- The foot of a gantry carriage: it reaches under a beam and holds three guide blocks on the lower rail.
- Datum: the front face of the carriage's upright plate, y toward the beam, x along it from the cross arm's middle.
- The upright plate is 29 thick, runs from x = -675 to 425, and stands on this part's top face.
- Blocks: 86 wide and 140 long, at x = -530, -280 and 280, y = 205. Each has four M10 threads on a 60 × 60 square, 17 deep, facing down. Their undersides lie level with the plate's lower edge.
- Each block's height must be adjustable.
- A post of 20 kg hangs underneath at x = -235, y = 40.
- A bar with screws, from y = 138 to 158, pushes the blocks sideways. Together they pass on up to 30 kN, about 50 above the top face.
- 20 a year.

Stiffness matters more than strength here. The 30 kN acts 50 mm above the shelf, 63 mm above the middle of its thickness, and bends it with 1.9 kN m. Across 1100 mm of 25.4 mm plate, milled to 21.4 under the blocks, that is only about 23 MPa. But the shelf alone doesn't keep the blocks square: over the 176 mm from the upright to the rail it would tilt them by 1.2 mrad, or 0.1 mm across their width. The rail holds the shelf's end down with about 17 kN, which leaves some 0.4 mrad, or 0.03 mm. The guides must bear that 17 kN as well.

The plate is plasma cut to 1100 × 270, which ends 22 mm past the blocks. It is welded to the upright in S355, stress relieved, and only then milled, so that its seat comes out square to the rest of the carriage. The seat is 4 mm deep and runs from y = 160 to the rear edge, open at the back for the cutter. Ground shims fill it and take up each block's height. In front of it the plate keeps its full thickness, where the pushing bar is welded. Twelve 11 mm holes take the M10 screws from below, where the beam isn't in the way.

The model, in build123d:

```python
"""Carriage shelf. Reaches under the beam to the lower rail; its seat is milled square to the plate's once the carriage is welded."""

from build123d import *

T25 = 25.4
FACED = 25
SEAT = 4
CLEAR = {3: 3.4, 4: 4.5, 5: 5.5, 6: 6.6, 8: 9, 10: 11, 12: 13.5, 16: 17.5, 20: 22}  # clearance holes, ISO 273
BEAM_Y = -1050
RAIL = {  # width, height, hole pitch, screw, counterbore and its depth, block height, width and length, its hole pitches, thread and depth
    45: dict(w=45, h=38, pitch=105, screw=12, cb=20, sink=17, top=70, bw=86, bl=140, bx=60, by=60, thread=10, deep=17),
    35: dict(w=34, h=29, pitch=80, screw=8, cb=14, sink=12, top=55, bw=70, bl=112, bx=50, by=50, thread=8, deep=13)}
X_STRIP_T = 20
X_LOW_RAIL = 90
CARRIAGE_L = -675
CARRIAGE_R = 425
CARRIAGE_Y = BEAM_Y - X_STRIP_T - RAIL[45]["top"]  # the upright's milled seat, 25 behind its front face
X_BLOCKS = (-530, -280, 280)
SHELF_D = 270
UP = (Align.CENTER, Align.CENTER, Align.MIN)


def corners(a, b, x=0, y=0):
    return [(x + u, y + v) for u in (-a, a) for v in (-b, b)]


def holes(points, d, z0, z1, on=Location()):
    """Takes holes of diameter d out of the part being built, from z0 to z1 of that frame."""
    with Locations(*[on * Pos(x, y, min(z0, z1)) for x, y in points]):
        Cylinder(d / 2, abs(z1 - z0), align=UP, mode=Mode.SUBTRACT)


def block(x0, x1, y0, y1, z0, z1, mode=Mode.ADD):
    with Locations(((x0 + x1) / 2, (y0 + y1) / 2, (z0 + z1) / 2)):
        Box(abs(x1 - x0), abs(y1 - y0), abs(z1 - z0), mode=mode)


def block_holes(size, x=0, y=0):
    return corners(RAIL[size]["bx"] / 2, RAIL[size]["by"] / 2, x, y)


SHELF_RAIL = BEAM_Y + X_LOW_RAIL - CARRIAGE_Y + FACED
SHELF_SCREWS = [p for x in X_BLOCKS for p in block_holes(45, x, SHELF_RAIL)]
SHELF_SEAT = SHELF_RAIL - RAIL[45]["bw"] / 2 - 2

with BuildPart() as shelf:
    block(CARRIAGE_L, CARRIAGE_R, 0, SHELF_D, 0, T25)
    block(CARRIAGE_L, CARRIAGE_R, SHELF_SEAT, SHELF_D, T25 - SEAT, T25, Mode.SUBTRACT)
    holes(SHELF_SCREWS, CLEAR[10], 0, T25)

result = shelf.part
```
